Cutting gas and a 6 kW laser beam leave a sheet cutter's head together through this part, about 1 mm above the steel being cut, in heat and spatter. It screws by hand into a ceramic ring with an M14 x 1 thread 8 mm deep, whose lower face, 32 mm across, must stand 11 mm above the nozzle's tip; its capacitance to the sheet is the height signal, so it has to conduct. The light converges from a 32 mm opening 150 mm above the tip to a focus that the head can set from 10 mm above the tip to 11 mm below it, oxygen or nitrogen arrives at up to 25 bar, the hole at the tip is to be 2 mm, and 200 machines a year need one each.

Copper carries the signal, leads heat away from the tip and gives spatter little hold. I turn thread, cone and throat in one chucking, because gas and light must leave on the same axis as the thread.

Inside, a 10 mm bore narrows in a 60 degree cone to the 2 mm throat, which is 2 mm long. The light comes in at only 6 degrees to the axis (16 mm in 150 mm), so with the focus at the tip the cone stays well outside it. At the ends of the focus travel the 2 mm throat is too narrow for light that fills the opening: with the focus 11 mm below the tip, the light is 2 x 16 x 13/161 = 2.6 mm wide where the throat begins, and with the focus 10 mm above, 2 x 16 x 10/140 = 2.3 mm at the tip. It would strike the copper, and a shorter throat doesn't cure that: with the focus 11 mm below, the light is still 2 x 16 x 11/161 = 2.2 mm wide at the tip itself, where the hole is to be 2 mm. So I ask the controller's designer to hold the focus within 5 mm of the tip while this nozzle is in, where the light is at most 2 x 16 x 7/155 = 1.4 mm wide in the throat. A focus beyond that needs a nozzle with a 3 mm hole, which lets the 2.6 mm through. One nozzle can't have both the 2 mm hole and the whole focus travel, so this stays open for the lead engineer to choose: do without the ends of the travel, or give each machine a second nozzle with a 3 mm hole for them.

Outside, a 5 mm flat tip widens to a 28 mm rim, 4 mm high, for the fingers. The rim's upper face is the shoulder that sets the 11 mm. Above it a 12.4 mm neck, 2 mm long, lets the thread run out, so the shoulder seats fully; the thread ends 7 mm up, within the ring's 8.

Gas on the 14 mm thread pushes with 2.5 N/mm² x 154 mm² = 385 N, and the neck's 42 mm² carry that at 9 N/mm².

CAD program (OpenSCAD, mm):

```openscad
// Nozzle. Its rim is drawn smooth, and gets a knurl for the fingers.

$fn = 96;

CERAMIC_Z = 11;
NOZZLE_D = 2;
NOZZLE_THROAT = 2;
NOZZLE_CONE = 60;
NOZZLE_BORE = 10;
NOZZLE_M = 14;
NOZZLE_NECK = 12.4;
NOZZLE_THREAD = 7;

r = NOZZLE_M / 2;
neck = NOZZLE_NECK / 2;
top = CERAMIC_Z + NOZZLE_THREAD;
cone = (NOZZLE_BORE - NOZZLE_D) / 2 / tan(NOZZLE_CONE / 2);

module nozzle() {
    rotate_extrude()
        polygon([
            [NOZZLE_D / 2, 0],
            [2.5, 0],
            [14, 7],
            [14, CERAMIC_Z],
            [neck, CERAMIC_Z],
            [neck, CERAMIC_Z + 2],
            [r, CERAMIC_Z + 2],  // M14 x 1
            [r, top - 0.7],
            [r - 0.7, top],
            [NOZZLE_BORE / 2, top],
            [NOZZLE_BORE / 2, NOZZLE_THROAT + cone],
            [NOZZLE_D / 2, NOZZLE_THROAT]
        ]);
}

nozzle();
```
